This wheel carries and steers one side of a pallet shuttle on a rail made of two bars with a 15.9 mm slot between them. With the slot's middle plane as datum, the axle's 35 mm seat starts at a shoulder 57 mm inboard and ends 5.5 mm outboard, with a 10 × 8 mm key, a 48 mm end washer 6 mm thick and a bolt. The axle runs 110 mm above the rail. A cover lies 54 mm outboard. On one of a car's two wheels a drive stub is attached outside, over the washer: its flange is 118 mm across and 20 mm thick, with a 70 mm spigot 5 mm long and four M10 bolts on a 94 mm circle. The wheel carries 8 kN and up to 150 N·m of braking. It runs indoors, and eighty are made a year.

I turn the wheel from a sawn slug of C45 and blacken it. The tread is 220 mm across, as the axle's height requires, and 80 mm wide, so it bears about 30 mm on each bar. At 8 kN the contact pressure is 0.418 × √(8000 × 210,000 / (60 × 110)) = 211 MPa, which is mild for steel on steel.

A middle flange, 242 mm across, does the steering. It is 13 mm wide at its root, which leaves 1.4 mm of play on each side, and tapers to 10 mm so that it enters the slot easily.

The hub reaches in past the tread to the axle's shoulder, and the end washer clamps it there. The outer face is recessed 26 mm for the stub's flange, with a 70 mm pilot that also hides the washer. Both wheels get the four M10 threads, so one part serves with or without the drive.

CAD program (CadQuery, mm):

```python
"""Guide wheel. Its middle flange runs in the guide rail's slot."""

import cadquery as cq

CORE = {4: 3.3, 5: 4.2, 6: 5, 8: 6.8, 10: 8.5, 12: 10.2}  # tap drills
WHEEL_D = 220
WHEEL_W = 80
WHEEL_FLANGE_D, WHEEL_FLANGE_ROOT, WHEEL_FLANGE_TIP = 242, 13, 10
HUB_D, HUB_IN, HUB_OUT, WHEEL_FLOOR, WHEEL_RECESS_DS, PILOT_D = 70, 57, 7, 14, (160, 184), 70
STUB_BOLT_PCD = 94
STUB_TAP_DEPTH = 20
STUB_DRILL_DEPTH = 25
SEAT_D = 35
KEY_W = 10
KEY_HUB_DEPTH = 3.3


def wheel(tread):
    half, rim, bore, hub, pilot = WHEEL_W / 2, WHEEL_D / 2, SEAT_D / 2, HUB_D / 2, PILOT_D / 2
    # A half section (radius, z), revolved about z.
    section = [
        (bore + 0.5, -HUB_IN), (hub - 1, -HUB_IN), (hub, 1 - HUB_IN), (hub, -half), (rim - 2, -half), (rim, 2 - half), *tread,
        (rim, half - 2), (rim - 2, half), (WHEEL_RECESS_DS[1] / 2, half), (WHEEL_RECESS_DS[0] / 2, WHEEL_FLOOR),
        (pilot + 0.5, WHEEL_FLOOR), (pilot, WHEEL_FLOOR - 0.5), (pilot, HUB_OUT), (bore + 0.5, HUB_OUT), (bore, HUB_OUT - 0.5), (bore, 0.5 - HUB_IN),
    ]
    disc = cq.Workplane("XZ").polyline(section).close().revolve(360, (0, 0, 0), (0, 1, 0))
    keyway = cq.Workplane("XY", origin=(0, 0, -HUB_IN)).box(
        bore + KEY_HUB_DEPTH, KEY_W, HUB_IN + HUB_OUT, centered=(False, True, False)
    )
    bolts = cq.Workplane("XY", origin=(0, 0, WHEEL_FLOOR)).polarArray(STUB_BOLT_PCD / 2, 45, 360, 4)
    return (
        disc.cut(keyway)
        .cut(bolts.circle(10 / 2).extrude(-STUB_TAP_DEPTH))
        .cut(bolts.circle(CORE[10] / 2).extrude(-STUB_DRILL_DEPTH))
    )


root, tip = WHEEL_FLANGE_ROOT / 2, WHEEL_FLANGE_TIP / 2
flank = [(WHEEL_D / 2, root), (WHEEL_D / 2 + 5, root), (WHEEL_FLANGE_D / 2, tip)]

result = wheel([(r, -z) for r, z in flank] + flank[::-1])
```
